A winding machine has a sliding deck and, on a scissor lift above it, a work platform. Both have the same rectangular frame, and this part is its long side.

- Frame: 3,070 × 1,940 outside. This part is 3,070 long and meets an end member of equal section at each corner.
- A 3 mm floor plate lies on top.
- On the platform, 13 railing posts stand on it at a pitch of 253. Each is 50 across the member and 30 along it, and their top rail reaches 915 above the floor.
- On the sliding deck, one side also has a plate under its middle, which brings in a cylinder's 11.8 kN, level and square to the member, on a line 97 below its underside. A parallel tube and the floor plate share this.
- A person of 120 kg may stand at mid-length; another may push the top rail outward at a post with 500 N.
- Indoors; 40 a year.

This member is loaded mainly in two ways: a person bends it, and a push on the railing twists it. A closed tube suits both, so I use S235 square tube, 50 × 50 × 3.

Bending, without the floor plate's help: 1.18 kN × 3.07 / 4 = 0.9 kN m on about 8,000 mm³, or 113 N/mm². Twisting: 500 N at 943 above the tube's middle is 0.47 kN m. Even if one end took it all, the walls would see 0.47 × 10⁶ / (2 × 47² × 3) = 36 N/mm² in shear.

The 50 width equals the posts' depth, so a post stands with its outer walls over the tube's walls. The cylinder's push is left mainly to the floor plate, which is very stiff in its own plane. But the push acts 148 below that plate, so it also twists the frame, by 11.8 × 0.148 = 1.75 kN m. Even if this tube took all of that, half would go to each end: 0.875 × 10⁶ / (2 × 47² × 3) = 66 N/mm² in shear, where S235 yields at about 136.

Both ends are mitred at 45°, which shortens the inner face to 2,970. The corners close without caps. The same cut piece serves on either side of both frames.

The model, in FreeCAD:

```python
"""Deck side."""

import math

import FreeCAD as App
import Part
from FreeCAD import Vector

WALL = 3  # frame tubes
DECK_W = 3070
DECK_TUBE = 50


def rounded_bar(length, width, height, radius, y=0):
    """Bar along x, from y to y + width, centred in height, with its long edges rounded."""
    bar = Part.makeBox(length, width, height, Vector(0, y, -height / 2))
    long_edges = [e for e in bar.Edges if abs(e.Vertexes[0].X - e.Vertexes[1].X) > length / 2]
    return bar.makeFillet(radius, long_edges)


def box_tube(length, width, height, wall, start, end):
    """Tube along x, from y = 0 to its width, centred in height. Mitres shorten the side at y = width."""
    outside = rounded_bar(length, width, height, 1.5 * wall)
    inside = rounded_bar(length, width - 2 * wall, height - 2 * wall, 0.5 * wall, wall)
    tube = outside.cut(inside)

    z = -height / 2 - 1
    outline = Part.makePolygon([
        Vector(0, 0, z),
        Vector(length, 0, z),
        Vector(length - width * math.tan(math.radians(end)), width, z),
        Vector(width * math.tan(math.radians(start)), width, z),
        Vector(0, 0, z),
    ])
    return tube.common(Part.Face(outline).extrude(Vector(0, 0, height + 2)))


length = DECK_W
mitre = 45

result = box_tube(length, DECK_TUBE, DECK_TUBE, WALL, mitre, mitre)
Part.show(result)
```
